The front hatch of a delivery drone needs its leading edge held down in flight. Magnets hold the rest of it, but a compass lies less than 100 mm from this edge, so nothing magnetic may come near. Count x aft from the front edge of the hatch opening. A fixed ledge, 1.6 mm thick, lies against the underside of the surrounding skin and reaches back under the hatch to x 8, across the full width. The hatch is a 1 mm formed sheet, slightly crowned: its underside is 1.7 mm lower at 50 mm from the centre line. Air lifts the front edge by up to 20 N. The user slides the hatch forward about 6 mm, then swings it down, without tools. There is 30 mm of free height below. 120 a year.

A hook under the ledge holds the edge without a magnet or a spring. I sinter it in PA12, which is non-magnetic and follows the hatch's crown without a mould.

The pad is 100 mm wide and glued to the hatch from x 8.5 to 28. From it a 2 mm lip runs forward to x 3, so it laps 5 mm under the ledge. That suits the 6 mm slide: the lip is free before the hatch lifts. I leave 0.5 mm between lip and ledge, and 0.5 mm behind the ledge's edge, so the hatch can tilt as it goes in.

With 20 N at the lip's tip, the root sees 20 x 5.5 / (100 x 2² / 6) = 1.7 MPa, which is very little for nylon. The width is there to spread the pull over the thin sheet. Rounded corners finish the outline.

CAD program (build123d, mm):

```python
"""Hatch tongue. Bonded under the front hatch. Its lip hooks under the fore sill, the fixed ledge, before the hatch is swung down onto its magnets.
X counts aft from the drone's nose, so the front edge of the hatch opening is at x 162; Z is up."""

import math
from bisect import bisect
from functools import cache
from itertools import accumulate
from build123d import *

SKIN_BOND = 0.18  # under a formed skin, whose inner face is not exact
POD_WALL = 1
POD_ROWS = [  # x, belly, back, half width, fullness
    (0, 68, 157, 44, 2.4), (45, 53, 172, 61, 2.9), (70, 43, 183, 75, 3.4), (120, 26, 199, 96, 4.4), (170, 16, 207, 106, 5.2), (240, 13, 208, 108, 5.6),
    (400, 12, 211, 108, 6), (600, 12, 217, 108, 6), (800, 12, 222, 108, 6), (1010, 12, 224, 108, 6), (1080, 20, 222, 102, 6), (1130, 44, 209, 87, 6),
    (1174, 76, 192, 67, 6.5)]
POD_NOSE = 22
SADDLE_HALF = 104
SADDLE_TOP = [(575, 210), (610, 218), (645, 228), (676, 245), (715, 266), (755, 274), (805, 274), (875, 267), (945, 253), (1012, 237), (1050, 227), (1095, 211)]
SADDLE_PLAN = [(580, 52), (625, 86), (676, SADDLE_HALF), (1012, SADDLE_HALF), (1050, 80), (1090, 36)]
SADDLE_FOOT, SADDLE_CROWN = 160, 3.5
FRONT_HATCH = (162, 594, 72)  # from x, to x, half width
SILL = 8
SILL_THICK = 1.6
TONGUE, TONGUE_LIP, TONGUE_PLAY = (20, 100), (5, 2), 0.5  # it holds the front hatch's front edge, where a magnet would turn the compass: lap and width, reach and thickness


def hoop(x, y0, y1, z0, z1, n, mid, slope, steps):
    """The outline across X at x: y0 to y1 wide at height mid, z0 to z1 high, of fullness n above and below. Both halves lean in from mid by slope, the draft."""
    y, half, edges = (y0 + y1) / 2, (y1 - y0) / 2, []
    for high, power in zip((z1 - mid, z0 - mid), n):
        lean = min(slope * abs(high), 0.6 * half)
        turns = [k * math.pi / 400 for k in range(401)]
        rise = [abs(math.sin(t)) ** (2 / power) if 0 < k < 400 else 0 for k, t in enumerate(turns)]
        fine = [(x, y + (half - lean * r) * math.copysign(abs(math.cos(t)) ** (2 / power), math.cos(t)), mid + high * r) for t, r in zip(turns, rise)]
        run = [0, *accumulate(math.dist(a, b) for a, b in zip(fine, fine[1:]))]
        spots = [(bisect(run, s := run[-1] * k / steps) - 1, s) for k in range(1, steps)]
        inner = [Vector(fine[i]) + (Vector(fine[i + 1]) - Vector(fine[i])) * ((s - run[i]) / (run[i + 1] - run[i])) for i, s in spots]
        ways = [Vector(0, -lean, way * high).normalized() * (run[-1] / steps) for way in (1, -1)]
        edges.append(Edge.make_spline([Vector(fine[0]), *inner, Vector(fine[-1])], ways, parameters=list(range(steps + 1)), scale=False))
    return Wire(edges)


def domed(row, depth):
    """Rows that close an end over depth."""
    x, y0, y1, z0, z1, n, mid = row
    y = (y0 + y1) / 2
    return [(x + depth * (1 - math.sqrt(1 - (0.9 * f) ** 2)) / (1 - math.sqrt(0.19)), y + (y0 - y) * f, y + (y1 - y) * f, mid + (z0 - mid) * f, mid + (z1 - mid) * f, n, mid)
            for f in (0.12, 0.25, 0.4, 0.55, 0.7, 0.85, 1)]


def even(rows, count):
    """Rows on curves that pass through the given ones and never overshoot them, closer together where the outline changes fast."""
    flat = [(*r[:5], *(r[5] if isinstance(r[5], tuple) else (r[5], r[5])), r[6]) for r in rows]
    steps = [math.hypot(b[0] - a[0], max(abs(v - u) for u, v in zip(a[1:5], b[1:5]))) for a, b in zip(flat, flat[1:])]
    rates = [[(v - u) / h for u, v in zip(a, b)] for a, b, h in zip(flat, flat[1:], steps)]
    slopes = [rates[0], *([2 * p * q / (p + q) if p * q > 0 else 0 for p, q in zip(a, b)] for a, b in zip(rates, rates[1:])), rates[-1]]
    out = []
    for i in range(count):
        s, k = sum(steps) * (0.1 * i / (count - 1) + 0.45 * (1 - math.cos(math.pi * i / (count - 1)))), 0
        while k < len(steps) - 1 and s > steps[k]:
            s, k = s - steps[k], k + 1
        t, h = s / steps[k], steps[k]
        r = [(1 + 2 * t) * (1 - t) ** 2 * a + t * (1 - t) ** 2 * h * p + t * t * (3 - 2 * t) * b + t * t * (t - 1) * h * q for a, b, p, q in zip(flat[k], flat[k + 1], slopes[k], slopes[k + 1])]
        out.append((*r[:5], (r[5], r[6]), r[7]))
    return out


def body(rows, wall, start=None, end=None, past=0, at=Plane.XY, count=40, steps=12):
    """A smooth solid along X through rows (x, y0, y1, z0, z1, n, mid), wall inside them. start or end closes that end with a dome so deep; the open one runs on by past."""
    def slope(k, i):
        a, b = rows[max(k - 1, 0)], rows[min(k + 1, len(rows) - 1)]
        return (b[i] - a[i]) / (b[0] - a[0])

    inset = [(r[0], *(r[i] + wall * math.hypot(1, slope(k, i)) * (1 if i % 2 else -1) for i in range(1, 5)), *r[5:]) for k, r in enumerate(rows)]
    way, depth, last = (1, start, len(rows) - 1) if start else (-1, end, 0)
    first, *middle, rim = inset[::way]
    rim = (rim[0] + way * past, *(rim[i] + way * past * slope(last, i) for i in range(1, 5)), *rim[5:])
    laid = even([*domed((first[0] + way * wall, *first[1:]), way * (depth - wall)), *middle, rim][::way], count)
    near = [(laid[max(k - 1, 0)], laid[min(k + 1, count - 1)]) for k in range(count)]
    steep = [min(math.hypot(1, max(abs(b[1] - a[1]), abs(b[2] - a[2])) / (b[0] - a[0])), 4) for a, b in near]
    return Solid.make_loft([at * hoop(*r, math.tan(math.radians(1.5)) * s, steps) for r, s in zip(laid, steep)])


UPRIGHT = Plane((0, 0, 0), x_dir=(1, 0, 0), z_dir=(0, -1, 0))  # for bodies that part in the vertical plane


def inward(points, by):
    """A line of points moved to its right by that much."""
    out = []
    for k, (u, v) in enumerate(points):
        legs = [(a, b) for a, b in ((points[max(k - 1, 0)], (u, v)), ((u, v), points[min(k + 1, len(points) - 1)])) if a != b]
        normals = [Vector(b[1] - a[1], a[0] - b[0]).normalized() for a, b in legs]
        mitre = (normals[0] + normals[-1]) / (1 + normals[0].dot(normals[-1]))
        out.append((u + by * mitre.X, v + by * mitre.Y))
    return out


def closed(*runs):
    """A wire of splines through runs of points, with straight lines between them."""
    runs, edges = [[Vector(p) for p in run] for run in runs], []
    for run, following in zip(runs, runs[1:] + runs[:1]):
        if len(run) > 1:
            edges.append(Edge.make_spline(run))
        if (run[-1] - following[0]).length > 1e-6:
            edges.append(Edge.make_line(run[-1], following[0]))
    return Wire(edges)


@cache
def pod_body(wall):
    return body([(x, low, high, -half, half, n, 0) for x, low, high, half, n in POD_ROWS], wall, start=POD_NOSE, past=8 + wall, at=UPRIGHT, steps=24)


@cache
def pod_form(wall):
    """The pod with its wing saddle, wall inside the outer skin."""
    top, plan = inward(SADDLE_TOP, wall), inward(SADDLE_PLAN, wall)
    reach, foot = SADDLE_HALF + 6, SADDLE_FOOT + wall
    crown = Solid.make_loft([closed([(x, y, z - SADDLE_CROWN * abs(y) / reach) for x, z in top], [(top[-1][0], y, foot)], [(top[0][0], y, foot)]) for y in (-reach, 0, reach)], True)
    right, left = [(x, y, 0) for x, y in plan], [(x, -y, 0) for x, y in plan[::-1]]
    flanks = Solid.extrude(Face(closed(right[:3], right[3:], left[:3], left[3:])), (0, 0, 400))
    return pod_body(wall).fuse(crown & flanks).solid()


def block(x0, x1, y0, y1, z0, z1):
    (x0, x1), (y0, y1), (z0, z1) = sorted((x0, x1)), sorted((y0, y1)), sorted((z0, z1))
    return Solid.make_box(x1 - x0, y1 - y0, z1 - z0, Plane((x0, y0, z0)))


room, (lap, wide), (reach, thick) = pod_form(POD_WALL + SKIN_BOND), TONGUE, TONGUE_LIP
ledge, drop = FRONT_HATCH[0] + SILL, SILL_THICK + TONGUE_PLAY
with BuildPart() as rebate:
    add(block(0, ledge + TONGUE_PLAY, -wide, wide, 160, 310))
    add(room.moved(Pos(0, 0, -drop)), mode=Mode.SUBTRACT)
with BuildPart() as tongue:
    with BuildSketch(Plane.XY.offset(170)):
        with Locations((ledge + (lap - reach) / 2, 0)):
            RectangleRounded(lap + reach, wide, reach - 1)
    extrude(amount=130)
    add(room, mode=Mode.INTERSECT)
    add(room.moved(Pos(0, 0, -drop - thick)), mode=Mode.SUBTRACT)
    add(rebate.part, mode=Mode.SUBTRACT)

result = tongue.part
```
